- Job: the open tray at the bottom of a walk-behind glazing robot's body. It ties the chassis together and carries the batteries and power pack.
- Datum: the floor under the front axle; x right, y forward, z up.
- Covers lie on its outer sides at x = ±425, with M6 screws at z 313 and y −1220, −905, −750 and −560.
- Units and welded chassis plates stand on its floor face at z 141.8.
- M6 points in the floor: four on 216 × 200 about (284, −560); two 280 apart along y about (−195, −590), for a charger whose 150 × 250 case lies flat on the floor; two 70 apart along x about (300, −770).
- Front end at y −390. The rear cover leans back by 5.4° from y −1290, z 151.
- Stay between z 130 and z 350.
- Loads: two 39 kg batteries, a 31 kg power pack, and 3.2 kN·m from a snagged stabiliser on a backed side wall.
- Outdoors; rain gets in. 60 a year.

The tray needs two flat sides for covers and a floor to weld and screw to, so I fold it as one U from 4.76 mm S355. Two bends replace two long corner welds and keep the sides straight for the panels. The blank is laser-cut with all its holes, then folded to 9 mm inside radius, 850 mm wide outside.

The underside comes to z 137. The sides rise to z 330, which leaves 17 mm above the cover screws' centres and stays under the limit. Both ends are open for separate end walls, and the rear edges are cut to the cover's 5.4° lean.

Nobody can hold a nut under the floor or behind a closed side. All sixteen M6 points are therefore 8.7 mm holes for pressed-in clinch nuts. Six 14 mm drains, in two rows near the front and back, let rainwater out. The front row is at y −440, which puts the holes 18 mm clear of the charger's edge at y −465; at y −470 the charger would cover nine tenths of the one at x −130.

CAD program (CadQuery, mm):

```python
"""Tub."""

from math import radians, tan
import cadquery as cq

T5 = 4.76
BEND_R = 9
M6_NUT = 8.7  # hole for a self-clinching nut
TUB_X, TUB_FRONT, TUB_REAR, TUB_LOW, TUB_TOP = 425, -390, -1290, 137, 330
FLOOR = TUB_LOW + T5
REAR_FOOT, REAR_LEAN = 151, 5.4
SILL_Z, SILL_YS = 313, (-1220, -905, -750, -560)
PACK_AT, PACK_PITCH = (284, -560), (216, 200)
CHARGER_AT, CHARGER_PITCH = (-195, -590), 280
SLOPE_SENSOR_AT, SLOPE_SENSOR_PITCH = (300, -770), 70
REAR_TOP = TUB_REAR - (TUB_TOP - REAR_FOOT) * tan(radians(REAR_LEAN))
LENGTH = TUB_FRONT - REAR_TOP

# folded sheet: floor and two side walls
inside = (
    cq.Workplane("XY", origin=(-TUB_X + T5, REAR_TOP, FLOOR))
    .box(2 * (TUB_X - T5), LENGTH, TUB_TOP - FLOOR, centered=False)
    .edges("|Y and <Z")
    .fillet(BEND_R)
)
tub = (
    cq.Workplane("XY", origin=(-TUB_X, REAR_TOP, TUB_LOW))
    .box(2 * TUB_X, LENGTH, TUB_TOP - TUB_LOW, centered=False)
    .edges("|Y and <Z")
    .fillet(BEND_R + T5)
    .cut(inside)
)

# leaning rear face
behind = (
    cq.Workplane("YZ")
    .polyline([(TUB_REAR, TUB_LOW), (TUB_REAR, REAR_FOOT), (REAR_TOP, TUB_TOP), (REAR_TOP, TUB_LOW)])
    .close()
    .extrude(TUB_X, both=True)
)
tub = tub.cut(behind)

sill_holes = (
    cq.Workplane("YZ")
    .pushPoints([(y, SILL_Z) for y in SILL_YS])
    .circle(M6_NUT / 2)
    .extrude(TUB_X, both=True)
)
tub = tub.cut(sill_holes)

floor = cq.Workplane("XY", origin=(0, 0, FLOOR))
pack = floor.center(*PACK_AT).rarray(*PACK_PITCH, 2, 2).circle(M6_NUT / 2).extrude(-12)
charger = floor.center(*CHARGER_AT).rarray(1, CHARGER_PITCH, 1, 2).circle(M6_NUT / 2).extrude(-12)
slope_sensor = floor.center(*SLOPE_SENSOR_AT).rarray(SLOPE_SENSOR_PITCH, 1, 2, 1).circle(M6_NUT / 2).extrude(-12)
# drains, the front row ahead of the charger
drains = floor.pushPoints([(x, y) for x in (-130, 0, 130) for y in (-1130, -440)]).circle(14 / 2).extrude(-12)
tub = tub.cut(pack).cut(charger).cut(slope_sensor).cut(drains)

result = tub
```
